Mount for a conveyor's gearmotor inside a sheet metal base; 400 a year. Coordinates: x from mid-length, y from the centreline, z from the base's lower edge.

The gearhead is 80 square and weighs 2.2 kg with its motor. Its face is at y −137, pointing to the front, centred at x 377.6, z 50. It has four M5 threads on a circle of 94, at 45°, and a boss of 34 diameter, 3 high, 15 above centre. The pinion runs at y −163 and is pulled with 260 N towards the axle at x 489, z 149.

The front wall's inner face is at y −233.8, with a hem 15 wide whose top is at z 1.2. Three M6 screws come through slots in the wall at (351, 112), (421, 112) and (386, 43). The whole mount slides 11 along them to tension the chain. The returning conveyor passes above z 102, within y ±147.

The pinion has to run between the motor's face and the front wall, so the bracket is a U with a leg at each. It is 3 mm S235 plate, laser cut, folded and zinc plated. The second leg is folded with a gooseneck punch, because the first is already standing.

The wall leg is 124 mm high and has pressed-in M6 nuts, so the screws can be loosened from outside while the bracket slides on the hem. The motor leg ends at z 92, 10 mm under the conveyor. It has four 5.5 mm holes and a 35 mm hole for the boss.

The pinion's pull acts 24.5 mm from the motor leg. If all of it bent the leg at the large hole, 260 × 24.5 = 6,370 N·mm over (102 − 35) × 3² / 6 = 101 mm³ would give 63 MPa, well within S235.

The part in CadQuery (millimetres):

```python
"""Motor bracket."""

from math import sqrt
import cadquery as cq

BASE_T = 1.2
MOUNT_T = 3
CLINCH = {4: (5.4, 7.9, 2), 5: (6.4, 8.7, 2), 6: (8.7, 11, 4)}  # hole, body, height
WIDTH = 470
MOTOR_BOLTS = [(351, 112), (421, 112), (386, 43)]
PITCH = 12.7
TEETH = 14
LINKS = 168
AXLE_X, AXLE_Z = (LINKS - TEETH) * PITCH / 4, 149
DRIVE_SPAN = 139.5
GEARHEAD, GEARHEAD_PCD, GEARHEAD_Y, MOTOR_Z, SHAFT_RISE = 80, 94, -137, 50, 15

SHAFT_Z = MOTOR_Z + SHAFT_RISE
MOTOR_X = AXLE_X - sqrt(DRIVE_SPAN**2 - (AXLE_Z - SHAFT_Z) ** 2)

wall, left = BASE_T - WIDTH / 2, MOTOR_X - GEARHEAD / 2 - 5
wall_top = MOTOR_BOLTS[0][1] + 13
face_top = MOTOR_Z + GEARHEAD / 2 + 2

# Folded sheet: inside radius MOUNT_T, outside radius 2 * MOUNT_T
bracket = (
    cq.Workplane("YZ", origin=(left, 0, 0))
    .polyline([
        (wall, wall_top),
        (wall, BASE_T),
        (GEARHEAD_Y, BASE_T),
        (GEARHEAD_Y, face_top),
        (GEARHEAD_Y - MOUNT_T, face_top),
        (GEARHEAD_Y - MOUNT_T, BASE_T + MOUNT_T),
        (wall + MOUNT_T, BASE_T + MOUNT_T),
        (wall + MOUNT_T, wall_top),
    ])
    .close()
    .extrude(MOTOR_BOLTS[1][0] + 14 - left)
    .edges("|X").edges(">>Z[1]").fillet(MOUNT_T)
    .edges("|X").edges("<Z").fillet(2 * MOUNT_T)
)

bolt_holes = (
    cq.Workplane("XZ", origin=(0, wall, 0))
    .pushPoints(MOTOR_BOLTS)
    .circle(CLINCH[6][0] / 2)
    .extrude(-2 * MOUNT_T)
)

face = cq.Workplane("XZ", origin=(MOTOR_X, GEARHEAD_Y, MOTOR_Z))
gearhead_holes = (
    face.polarArray(GEARHEAD_PCD / 2, 45, 360, 4)
    .circle(5.5 / 2)
    .extrude(2 * MOUNT_T)
)
shaft_hole = face.center(0, SHAFT_RISE).circle(35 / 2).extrude(2 * MOUNT_T)

result = bracket.cut(bolt_holes).cut(gearhead_holes).cut(shaft_hole)
```
